Design the piston of a dosing pipette. It runs in a calibrated glass barrel with a 16 mm bore and draws up to 55 ml of dye solution in one 275 mm stroke, at up to 60 mm/s.

A 10 mm stainless rod pushes and pulls it. The rod ends in a flat shoulder with an M5 stud, 12 mm long including a 2 mm relief at the shoulder. The rod's length will be made to suit your part. At the bottom of the stroke the piston stops 0.5 mm above the barrel's flat floor.

Pressure reaches about 2 bar when dosing and 0.4 bar of suction when drawing. It must not leak, scratch the glass, or pick up colour that taints the next dye. The barrel is rinsed with water between dyes. No grease is allowed. Yearly need: 20.

No grease, no scratches and no staining point to PTFE. It runs dry on glass, and dyes hardly cling to it. PTFE alone seals poorly as it creeps, so two bought FKM O-rings, 12 x 2 mm, do the sealing. These rings, not the PTFE, rub on the glass, and FKM sticks and wears on dry glass. With no grease, they rely on the film that dye and rinse water leave. After a standstill, the first stroke must therefore be a slow one that draws water, and the rings must be changed as they wear.

The body is 15.8 mm across, leaving 0.1 mm all round. The grooves are 12.6 mm in diameter. Each ring is stretched by 5% into its groove, which thins its 2 mm cord to about 1.95 mm. It then has (16 - 12.6) / 2 = 1.7 mm, a squeeze of 13%. The rings sit 8 mm apart in a 20 mm long body, so they also keep it straight.

The lower face is flat, to match the barrel's floor and leave little dead volume. The M5 thread is 13.5 mm deep, enough for the whole stud, and 4 mm of solid PTFE closes the hole below it. At 2 bar the push is 0.2 x 201 = 40 N, taken by the rod's shoulder. The thread carries only the pull.

The part in build123d (millimetres):

```python
"""Piston."""

from build123d import *

BORE = 16
PISTON_L = 20
PISTON_RINGS = (5, 13)


def turned(*profile):
    """A piece revolved about z from (diameter, z) corners."""
    with BuildPart() as part:
        with BuildSketch(Plane.XZ):
            Polygon(*[(d / 2, z) for d, z in profile], align=None)
        revolve(axis=Axis.Z)
    return part.part


d, groove = BORE - 0.2, BORE - 3.4
rings = [c for z in PISTON_RINGS for c in ((d, z - 1.3), (groove, z - 1.3), (groove, z + 1.3), (d, z + 1.3))]

result = turned((0, 0), (d - 1, 0), (d, 0.5), *rings, (d, PISTON_L), (5, PISTON_L), (5, PISTON_L - 13.5), (4.2, PISTON_L - 13.5), (4.2, PISTON_L - 16), (0, PISTON_L - 16))  # M5
```
